On the roof of our workstation, a fan housing stands behind a door that rises straight up. We need a screen between them. It hides the housing from the front and keeps things laid on the roof out of the door's path.

Datum: x from the machine's left side, y back from its front face, z up from the roof sheet.

- Fixing points: M4 threads in a tube under the roof, at y = 84 and x = 230, 830 and 1,430.
- Door: its top lip spans x = 101 to 1,559, reaches back to y = 60, and rises 520 mm from just above the roof.
- Fan housing: x = 473 to 1,577, front at y = 130, 122 high. Its foot starts at y = 103.5.
- The flange of another cover lies on the roof right of x = 1,568.

It carries only its own weight and wiping. Forty a year.

The screen has to stand in the 43.5 mm between the door's lip and the housing's foot. I make it from one strip of 1.5 mm DC01 steel, laser cut, bent twice and powder coated black.

The upright face stands at y = 64, 4 mm behind the moving lip. It is 148 mm high, 26 more than the housing. It is 1,434 mm long, centred on the door, and ends 21 mm short of the flange at the right. The last 30 mm of the housing on the right therefore stays in view.

The foot is folded backwards, away from the door, and is 32 mm deep. That puts the screws 20 mm behind the face, clear of the bend, and leaves 7.5 mm to the housing's foot. Three 5.2 mm holes let the screen be set parallel to the door.

The top edge is held by nothing else, so a 12 mm fold stiffens it. The fold also turns the cut edge away from hands.

The model, in build123d:

```python
"""Fascia, the screen on the roof. x and y are the brief's, but z is measured from the floor: the top of the roof sheet is at z = 1628.5."""

from math import asin, degrees
from build123d import *

BALL_BEARING_SLIDE_DEEP = 12.7  # thickness, from cabinet to drawer
BALL_BEARING_SLIDE_T = 1.2  # steel thickness
BALL_BEARING_SLIDE_CX = [37, 293, 549]  # screw holes of the cabinet rail, back from the front end
BALL_BEARING_SLIDE_DX = [35, 300, 565]  # screw holes of the drawer rail, back from the front end
PLANETARY_GEAR_MOTOR_PCD = 28  # bolt circle
W, D, H = 2050, 1230, 1630
T = 1.5  # covers and doors, bent at an inside radius of one thickness
CORNER = 95
LOOSE_M4 = 5.2  # lets a cover be set on the welded frame
Z_DECK, SKIN, PLATE = 900, 1.5, 8  # stainless skin on an aluminium plate
Z_PLATE = Z_DECK - SKIN - PLATE
MULLION = 96
BAY = (W - 2 * CORNER - 2 * MULLION) / 3
BAYS = [CORNER + BAY / 2 + i * (BAY + MULLION) for i in range(3)]
MULLIONS = [x + (BAY + MULLION) / 2 for x in BAYS[:2]]
TUBE = 40
BEAM = 80
INSET = 30
HALF = TUBE / 2
CASTOR_H, BOSS_H, PAIR = 60, 12, 36
Z_FRAME = CASTOR_H + BOSS_H
Z_FLOOR, Z_BEAM = Z_FRAME + TUBE, Z_PLATE - BEAM
Z_SKIRT, Z_BAND = Z_FRAME - T, Z_BEAM - T
Y_FRONT, Y_REAR = INSET + HALF, D - T - HALF
LEGS = [INSET + HALF, *[x + s * PAIR for x in MULLIONS for s in (-1, 1)], W - INSET - HALF]
CROSS_BEAMS = [LEGS[0], W / 2 - 560, W / 2, W / 2 + 560, LEGS[-1]]
LEG_HOLES = [200, 720]
FLOOR_T = 2
Z_SHELF = Z_FLOOR + FLOOR_T
Z_ROOF = H - 2 * T
Z_RAIL = Z_ROOF - TUBE
OPENING = (CORNER, 1565)
X_MID = sum(OPENING) / 2
POSTS = [OPENING[0] - HALF, OPENING[1] + HALF, W - CORNER + HALF]
REAR_POSTS = [POSTS[0], X_MID, POSTS[2]]
Y_POST, Y_HEAD = 64, 84
Y_CONSOLE = Y_POST + BEAM / 2
Z_SILL = 1030
FILTER = 875
FILTER_Y = 625
FILTER_FRAME = FILTER + TUBE + 10
FILTER_RAILS = [(W - FILTER_FRAME) / 2, (W + FILTER_FRAME) / 2]
LUG = (30, 30, 4)
LIFT = 520
LIFT_W = OPENING[1] - OPENING[0] - 6
BUMPER_T = 2
Z_LIFT = Z_DECK + BUMPER_T + LIFT
SLIDE_DEEP, SLIDE_T = BALL_BEARING_SLIDE_DEEP, BALL_BEARING_SLIDE_T
Y_SLIDE = 43
Z_SLIDE = 1575
STILE_T = 2
STILE_END = 6
EAR_H = 50
Z_STILE = Z_LIFT + STILE_END
CABLE_XS = [OPENING[0] + SLIDE_DEEP + STILE_T / 2, OPENING[1] - SLIDE_DEEP - STILE_T / 2]
PITCH_R = 20
Y_FORK = 73
Z_FORK = Z_STILE + EAR_H - 8
FORK_W = 10
Y_AXLE = 1110
BLOCK_H = 19
BLOCK_HOLES = 56
Z_AXLE = Z_RAIL - BLOCK_H
Y_WEIGHT = Y_AXLE + PITCH_R
GUIDE_LUG_R = 70
GUIDE_LUG_T = 3
X_MOTOR, BRACKET_T = 1650, 3
HOOD_YS = (130, 1120)
FASCIA_H = 148
Y_LAMP, LAMP_HOLES = FILTER_Y - FILTER_FRAME / 2, 640
Z_PORTS = 967
X_COVER = 1621
X_SERVICE = 1751
COVER = (74, 72, 15)
COVER_HOLES = 60
SERVICE_HOLES = 24
BOARD, BOARD_HOLES, STANDOFF_H = (260, 110, 1.6), (125, 100, 3, 2), 12
NEST_FLOOR = 10
NEST_HOLES = 60
NESTS = [Pos(380 + 142 * i, 700, Z_DECK) for i in range(3)]
Y_COLUMN = 1030
COLUMN_T = 5
NOZZLE_AT = (139, 930, 1050)
NOZZLE_HOLES = 26
NOZZLE_ARM_T = 6
X_NOZZLE_AXIS = 188
SLIDER_HOLES = (-47, -32)
PIPETTE_AT = (252, 975, 1097)  # the end of its tip cone, parked; the arm takes it to tips, vessels and chute
Z_SOCKETS = (1160, 1230, 1347)  # behind the column: into the nozzle axis, out of it, and into the charger
CLAMP_AT, CLAMP_H, CLAMP_T = (1830, 500), 100, 6  # body clamp for uncapping
TRACK_W = 140
CARRIAGE_H = 42
TRACK_FOOT = 4
WASHER_T = 1.6
ARM_X, ARM_Y = 966, 850
PEDESTAL_H = 58
PEDESTAL_FLANGE = 8
PEDESTAL_PCD = 86
UPPER_ARM, FOREARM, SHOULDER_TILT, ELBOW_BEND, WRIST_TURN = 350, 310, 18, 89, 34
TOOL_PCD = 50  # ISO 9409-1-50-4-M6
JAW_Z = 80
JAW_X = 15
JAW_HOLES = (13, 24)
FINGER_FOOT = 8
Y_BACKPLATE = Y_REAR - HALF - FLOOR_T
SUPPLY_AT = (1750, 330)
CONTROLLER_AT = (1795, 580)
GUARD_XS = (1625, W - 4)
Y_GUARD = 1050
PUMP_AT = (580, 460)
UP, DOWN, LEFT, RIGHT, FRONT, BACK = (0, 0, 1), (0, 0, -1), (-1, 0, 0), (1, 0, 0), (0, -1, 0), (0, 1, 0)
CUT = Mode.SUBTRACT


def seats(xs, ys, zs, way):
    """A grid of places whose z axes point one way."""
    return [Plane((x, y, z), z_dir=way).location for x in xs for y in ys for z in zs]


def circle_of(place, pcd, start=45):
    return [place * Rot(Z=start + 90 * i) * Pos(pcd / 2, 0) for i in range(4)]


def about(middle, span):
    return [middle - span / 2, middle + span / 2]


def on_front(x, z, y=0):
    return Pos(x, y, z) * Rot(X=90)


def on_side(y, z, x=W):
    return Plane((x, y, z), BACK, RIGHT).location


FLIP = Rot(X=180)
JAMBS = [(OPENING[0], RIGHT), (OPENING[1], LEFT)]
SLIDES = [Plane((x, Y_SLIDE, Z_SLIDE), UP, way).location for x, way in JAMBS]
FORKS = [Pos(x, Y_FORK, Z_FORK) * Rot(Z=180 * i) for i, x in enumerate(CABLE_XS)]
FORK_PIN = on_side(0, 0, FORK_W / 2)
BLOCK_XS = POSTS[:2] + FILTER_RAILS[:1]
GUIDE_LUGS = [Pos(x, Y_WEIGHT, Z_SHELF + GUIDE_LUG_T) for x in CABLE_XS]
GUIDE_LUGS += [Pos(x, Y_WEIGHT, Z_BEAM - GUIDE_LUG_T) * Rot(Z=degrees(asin((beam - x) / GUIDE_LUG_R))) * Rot(Y=180) for x, beam in zip(CABLE_XS, CROSS_BEAMS[::3])]
MOTOR = on_side(Y_AXLE, Z_AXLE, X_MOTOR) * FLIP
BOARD_AT = Plane((1780, T + STANDOFF_H, 1400), LEFT, BACK).location
STANDOFFS = [BOARD_AT * hole for hole in GridLocations(*BOARD_HOLES)]
NOZZLE_AXIS = Pos(X_NOZZLE_AXIS, Y_COLUMN, NOZZLE_AT[2] + NOZZLE_ARM_T)
CARRIAGE = Pos(ARM_X, ARM_Y, Z_DECK)
PEDESTAL = CARRIAGE * Pos(Z=CARRIAGE_H)
ARM_BASE = PEDESTAL * Pos(Z=PEDESTAL_H)
TURRET = ARM_BASE * Pos(Z=24)
SHOULDER = TURRET * Pos(Z=76) * Rot(Y=-SHOULDER_TILT)
ELBOW = SHOULDER * Pos(Z=UPPER_ARM) * Rot(Y=-ELBOW_BEND)
WRIST = ELBOW * Pos(Z=FOREARM) * Rot(Y=SHOULDER_TILT + ELBOW_BEND)
HAND_OFFSET = Pos(-56, 58, -80)
HAND = WRIST * HAND_OFFSET * Rot(Z=WRIST_TURN)
TOOL_OFFSET = on_front(0, -34, -50)
TOOL = HAND * TOOL_OFFSET
GRIPPERS = [TOOL, Plane((*CLAMP_AT, Z_DECK + CLAMP_H), FRONT, LEFT).location]
JAWS = [place * Rot(Z=turn) * Pos(JAW_X, 0, JAW_Z) for place in GRIPPERS for turn in (0, 180)]
SIDE_YS = [150, 590, 1030]
SCREWS = {
    "Floor screw": ("ISO7380 M4x10", seats([LEGS[i] for i in (0, 1, 4, 5)], [120, 1070], [Z_SHELF], UP)),
    "Backplate screw": ("ISO7380 M4x10", seats(LEGS[4:], [Y_BACKPLATE], LEG_HOLES, FRONT)),
    "Supply screw": ("ISO7380 M4x6", seats(about(SUPPLY_AT[0], 150), [Y_REAR - HALF], about(SUPPLY_AT[1], 50), BACK)),
    "Controller screw": ("ISO7380 M4x10", seats(about(CONTROLLER_AT[0], 260), [Y_REAR - HALF], about(CONTROLLER_AT[1], 160), BACK)),
    "Pump screw": ("ISO7380 M4x6", seats(about(PUMP_AT[0], 85), about(PUMP_AT[1] + 70, 100), [Z_SHELF + 2], UP)),
    "Deck screw": ("ISO10642 M4x16", seats(CROSS_BEAMS, [110, 630, 1140], [Z_DECK - SKIN], UP)),
    "Lug screw": ("ISO4762 M6x12", seats(POSTS, [Y_CONSOLE + 18], [Z_DECK + LUG[2]], UP) + seats(REAR_POSTS, [Y_REAR - HALF - 18], [Z_DECK + LUG[2]], UP)),
    "Track screw": ("ISO4762 M6x14", seats([390, 830, 1270, 1710], about(ARM_Y, TRACK_W - 16), [Z_DECK + TRACK_FOOT + WASHER_T], UP)),
    "Pedestal screw": ("ISO4017 M5x16", circle_of(PEDESTAL * Pos(Z=PEDESTAL_FLANGE), PEDESTAL_PCD)),
    "Arm screw": ("ISO4017 M5x16", circle_of(ARM_BASE * Pos(Z=-PEDESTAL_FLANGE) * FLIP, PEDESTAL_PCD, 0)),
    "Gripper screw": ("ISO4762 M6x16", [seat for place in GRIPPERS for seat in circle_of(place * Pos(Z=10), TOOL_PCD)]),
    "Finger screw": ("ISO4762 M4x16", [jaw * Pos(x, 0, FINGER_FOOT) for jaw in JAWS for x in JAW_HOLES]),
    "Clamp screw": ("ISO4762 M6x14", seats([CLAMP_AT[0] + 40], about(CLAMP_AT[1], 50), [Z_DECK + CLAMP_T], UP)),
    "Nest screw": ("ISO10642 M5x20", [nest * Pos(0, y, NEST_FLOOR) for nest in NESTS for y in about(0, NEST_HOLES)]),
    "Column screw": ("ISO7380 M5x12", seats([118, 148], [Y_COLUMN + 28], [Z_DECK + COLUMN_T], UP)),
    "Sill screw": ("ISO7380 M4x10", seats([CORNER + COLUMN_T], [Y_COLUMN + 28], [Z_SILL], RIGHT)),
    "Guard screw": ("ISO7380 M4x6", seats([1680, 1930], [Y_GUARD - 11], [Z_SHELF + T], UP) + seats([GUARD_XS[0] - 11], [Y_BACKPLATE - T], [330, 410], FRONT)),
    "Guide screw": ("ISO7380 M4x10", [lug * Pos(Y=-GUIDE_LUG_R) for lug in GUIDE_LUGS]),
    "Fork screw": ("ISO7380 M5x10", [fork * FORK_PIN for fork in FORKS]),
    "Charger screw": ("ISO7380 M4x12", seats([PIPETTE_AT[0]], [Y_COLUMN + COLUMN_T], about(Z_SOCKETS[2], 80), BACK)),
    "Axis screw": ("ISO7380 M4x12", seats([X_NOZZLE_AXIS], [Y_COLUMN + COLUMN_T], [1100, 1290], BACK)),
    "Slider screw": ("ISO4762 M4x16", [NOZZLE_AXIS * Pos(Y=y, Z=-NOZZLE_ARM_T) * FLIP for y in SLIDER_HOLES]),
    "Nozzle screw": ("ISO4762 M4x16", seats(about(NOZZLE_AT[0], NOZZLE_HOLES), [NOZZLE_AT[1]], [NOZZLE_AT[2] + NOZZLE_ARM_T], UP)),
    "Bearing screw": ("ISO4762 M6x16", seats(BLOCK_XS, about(Y_AXLE, BLOCK_HOLES), [Z_RAIL - 6], DOWN)),
    "Motor screw": ("ISO4762 M3x8", circle_of(MOTOR * Pos(Z=BRACKET_T), PLANETARY_GEAR_MOTOR_PCD)),
    "Bracket screw": ("ISO7380 M4x10", seats([X_MOTOR + 20, X_MOTOR + 45], [Y_REAR - HALF - BRACKET_T], [Z_RAIL + HALF], FRONT)),
    "Slide screw": ("wafer M4x6", [slide * Pos(-s, 0, SLIDE_T) for slide in SLIDES for s in BALL_BEARING_SLIDE_CX]),
    "Stile screw": ("wafer M4x6", [slide * Pos(LIFT - s, 0, SLIDE_DEEP - SLIDE_T) * FLIP for slide in SLIDES for s in BALL_BEARING_SLIDE_DX[:2]]),
    "Lamp screw": ("ISO7380 M4x10", seats(about(W / 2, LAMP_HOLES), [Y_LAMP], [Z_RAIL - 2], DOWN)),
    "Filter screw": ("ISO7380 M4x12", seats(FILTER_RAILS, about(FILTER_Y, 700), [Z_ROOF + T + 4], UP)),
    "Hood screw": ("ISO7380 M4x10", seats(FILTER_RAILS, [HOOD_YS[0] - 14, HOOD_YS[1] + 14], [H], UP)),
    "Fascia screw": ("ISO7380 M4x10", seats([X_MID - 600, X_MID, X_MID + 600], [Y_HEAD], [H], UP)),
    "Panel screw": ("ISO7380 M4x10", seats([1650, 1930], [Y_HEAD], [H], UP) + seats([1650, 1930], [Y_FRONT], [Z_DECK + T], UP)),
    "Board screw": ("ISO7045 M3x6", [place * Pos(Z=BOARD[2]) for place in STANDOFFS]),
    "Cover screw": ("ISO7045 M3x16", seats(about(X_COVER, COVER_HOLES), [3 - COVER[2]], [Z_PORTS], FRONT)),
    "Socket screw": ("ISO7045 M3x6", seats(about(X_SERVICE, SERVICE_HOLES), [0], [Z_PORTS], FRONT)),
    "Console screw": ("ISO7380 M4x10", seats(POSTS[1:], [Y_CONSOLE + T], [1000, 1500], BACK)),
    "Band screw": ("ISO7380 M4x10", seats([x for bay in BAYS for x in about(bay, 400)], [Y_FRONT], [Z_BAND], DOWN)),
    "Skirt screw": ("ISO7380 M4x10", seats([LEGS[0], LEGS[-1]], SIDE_YS, [Z_SKIRT, Z_BAND - T], DOWN)),
    "Side screw": ("ISO7380 M4x10", seats([POSTS[0], POSTS[2]], SIDE_YS, [H], UP) + seats([17, W - 17], SIDE_YS, [Z_DECK + T], UP)),
    "Rear panel screw": ("ISO7380 M4x10", seats([LEGS[i] for i in (0, 1, 4, 5)], [D], LEG_HOLES, BACK)),
    "Rear band screw": ("ISO7380 M4x10", seats(CROSS_BEAMS, [D], [Z_BEAM + BEAM / 2], BACK)),
    "Rear wall screw": ("ISO7380 M4x10", seats(REAR_POSTS, [D], [950, 1260, 1560], BACK)),
}
AT = {name.removesuffix(" screw"): places for name, (_, places) in SCREWS.items()}


def block(xs, ys, zs, mode=Mode.ADD):
    with Locations((sum(xs) / 2, sum(ys) / 2, sum(zs) / 2)):
        Box(*[abs(b - a) for a, b in (xs, ys, zs)], mode=mode)


def slab(size, z0, z1, r=0, at=Pos(), mode=Mode.ADD):
    with BuildSketch(Plane(at).offset(z0)) as outline:
        RectangleRounded(*size[:2], r) if r else Rectangle(*size[:2])
    extrude(outline.sketch, z1 - z0, mode=mode)


def drill(places, d, depth=18):
    with Locations(*places):
        Cylinder(d / 2, depth, align=(Align.CENTER, Align.CENTER, Align.MAX), mode=CUT)


def flange(middle, length, wall, leg, depth, t=T):
    """Folds an edge square, with a relief at each end. wall and leg are the outward normals that meet at middle."""
    plane = Plane(middle, -Vector(wall), Vector(wall).cross(Vector(leg)))
    slab((t, 2 * t), -length / 2 - 2 * t, length / 2 + 2 * t, at=plane.location * Pos(t / 2, t), mode=CUT)
    with BuildSketch(plane) as section:
        with BuildLine():
            CenterArc((2 * t, 2 * t), 2 * t, 180, 90)
            Polyline((2 * t, 0), (depth, 0), (depth, t), (2 * t, t))
            CenterArc((2 * t, 2 * t), t, 180, 90)
            Line((0, 2 * t), (t, 2 * t))
        make_face()
    extrude(section.sketch, length / 2, both=True)


y, length = Y_HEAD - HALF, LIFT_W - 30
with BuildPart() as fascia:
    block(about(X_MID, length), (y, y + T), (H - T, H - T + FASCIA_H))
    flange((X_MID, y, H - T), length, FRONT, DOWN, 32)
    flange((X_MID, y, H - T + FASCIA_H), length, FRONT, UP, 12)
    drill(AT["Fascia"], LOOSE_M4)

result = fascia.part
```
